This part closes the encoder room at the rear of a small servo motor. Datum: the rear housing's joint face and the motor axis, with z pointing out of the motor.

- The joint face is a 60 mm square. Two corners are cut back to 20 mm from both centre lines; the two on the cable side are only bevelled, from 19.2 mm.
- The housing offers a 54 mm bore, 5 mm deep, and four M3 threads, 7.5 mm deep, at (25.5, 15.5) and its quarter turns.
- Encoder wires arch up to z = 3.5 mm within 22 mm of the axis and must not be pinched.
- IP65, air at 40 °C, housing near 105 °C.
- Service staff must be able to lift it off with a screwdriver, without marking the sealing surfaces.
- Nothing may stand beyond z = 24 mm.
- 20,000 a year.

The cover has to seal, clear the wires and come off again. A380 die casting suits 20,000 a year and forms everything except the joint face and spigot, which are turned.

A 53.98 mm spigot, 4 mm long, centres it in the 54 mm bore. Its groove leaves 0.8 mm to the bore for a 1 mm O-ring, which is squeezed by 0.2 mm. The plate is 3.5 mm thick and relieved at all four corners, so it lies within the housing's face.

Over the wires it rises to a 52 mm crown, 6.5 mm high. The wall there is 2.5 mm, so the ceiling lies at 4 mm, half a millimetre above the wires.

The screws are countersunk flush. They sit so close to the crown that each countersink cuts its root fillet, so it runs out upward through the fillet and leaves no undercut in the die. Two notches, 5 mm wide and 1 mm high, in opposite corners take the screwdriver outside the O-ring.

The model, in CadQuery:

```python
"""End cover."""

from math import cos, radians, sin, tan
import cadquery as cq

FRAME = 60
HALF = FRAME / 2
RELIEF_AT = 20  # walls of the four corner reliefs, from the centre lines
RELIEF_R, EDGE_R = 4, 2
STOCK = 0.5  # on die-cast faces that are machined
ROOT_R = 0.6
LEAD = 0.4  # lead-in chamfers
TIE_HOLE = 3.4
SPIGOT_L, SPIGOT_PLAY = 4, 0.02
COVER_REGISTER = 54
GROOVE_W = 1.3
GROOVE_DEPTH = 0.8
GROOVE_AT = 1.4
COVER_T, COVER_DRAFT, CROWN_D, CROWN_END, CROWN_R = 3.5, 2.5, 52, 6.5, 1
COVER_HOLLOW_D, COVER_WALL = 48.8, 2.5
PRY_R, PRY_W, PRY_H, PRY_ANGLE = 28.4, 5, 1, 45  # notches for a screwdriver in two opposite corner reliefs
COVER_SCREW_AT = (25.5, 15.5)
COVER_SINK_D = 6.8


def slope(angle):
    return tan(radians(angle))


def revolved(points):
    """A solid revolved about z from corners (r, z) or (r, z, radius)."""
    sketch = cq.Sketch().polygon([p[:2] for p in points + points[:1]])
    for r, z, radius in (p for p in points if len(p) == 3):
        corner = cq.selectors.NearestToPointSelector((r, z, 0))
        sketch = sketch.reset().vertices(corner).fillet(radius)
    return cq.Workplane("XZ").placeSketch(sketch.reset()).revolve(360, (0, 0, 0), (0, 1, 0))


def frame_section():
    """The frame's section: a square with four relieved corners."""
    relief = 2 * (HALF - RELIEF_AT)
    near = RELIEF_AT + 1
    return (
        cq.Sketch()
        .rect(FRAME, FRAME)
        .vertices()
        .rect(relief, relief, mode="s")
        .reset()
        .vertices(">X or <X or >Y or <Y")
        .fillet(EDGE_R)
        .reset()
        .vertices(cq.selectors.BoxSelector((-near, -near, -1), (near, near, 1)))
        .fillet(RELIEF_R)
        .reset()
    )


def spigot():
    """Corners of the spigot with its O-ring groove, from the joint face at z = 0 to its tip."""
    r, floor = (COVER_REGISTER - SPIGOT_PLAY) / 2, COVER_REGISTER / 2 - GROOVE_DEPTH
    return [
        (r, 0),
        (r, -GROOVE_AT),
        (floor, -GROOVE_AT),
        (floor, -GROOVE_AT - GROOVE_W),
        (r, -GROOVE_AT - GROOVE_W),
        (r, -SPIGOT_L + LEAD),
        (r - LEAD, -SPIGOT_L),
    ]


def pry_notches():
    across = (cos(radians(PRY_ANGLE)), sin(radians(PRY_ANGLE)), 0)
    at = PRY_R + PRY_W / 2
    section = (
        cq.Sketch()
        .push([(at, 0), (-at, 0)])
        .rect(PRY_W, PRY_W)
        .reset()
        .vertices()
        .fillet(1)
        .reset()
    )
    return (
        cq.Workplane(cq.Plane(origin=(0, 0, PRY_H), xDir=across, normal=(0, 0, -1)))
        .placeSketch(section)
        .extrude(STOCK + PRY_H, taper=-COVER_DRAFT)
    )


def end_cover_casting():
    tip, ring, inside = -SPIGOT_L - STOCK, COVER_REGISTER / 2 + STOCK, CROWN_END - COVER_WALL
    sink = (COVER_SINK_D - TIE_HOLE) / 2
    plate = (
        cq.Workplane("XY", origin=(0, 0, -STOCK))
        .placeSketch(frame_section())
        .extrude(COVER_T + STOCK, taper=COVER_DRAFT)
    )
    crown = revolved([
        (0, tip),
        (ring, tip),
        (ring + 0.2, -STOCK, ROOT_R),
        (ring + 1, -STOCK),
        (ring + 1, COVER_T),
        (CROWN_D / 2 + 0.3, COVER_T, ROOT_R),
        (CROWN_D / 2 - 0.2, CROWN_END, CROWN_R),
        (0, CROWN_END),
    ])
    # hollow inside, pry notches and cored countersinks
    hollow = revolved([
        (0, tip),
        (COVER_HOLLOW_D / 2, tip),
        (COVER_HOLLOW_D / 2 - 0.55, inside, 1.5),
        (0, inside),
    ])
    casting = plate.union(crown).cut(pry_notches()).cut(hollow)
    # each countersink runs out through the crown's root
    screw_hole = revolved([
        (0, -STOCK),
        (TIE_HOLE / 2 - 0.15, -STOCK),
        (TIE_HOLE / 2, COVER_T - sink),
        (COVER_SINK_D / 2, COVER_T),
        (COVER_SINK_D / 2 + ROOT_R * slope(COVER_DRAFT), COVER_T + ROOT_R),
        (0, COVER_T + ROOT_R),
    ]).translate((*COVER_SCREW_AT, 0))
    for k in range(4):
        casting = casting.cut(screw_hole.rotate((0, 0, 0), (0, 0, 1), 90 * k))
    return casting


machining = revolved([
    (FRAME, 0),
    *spigot(),
    (0, -SPIGOT_L),
    (0, -SPIGOT_L - 1),
    (FRAME, -SPIGOT_L - 1),
])

result = end_cover_casting().cut(machining)
```
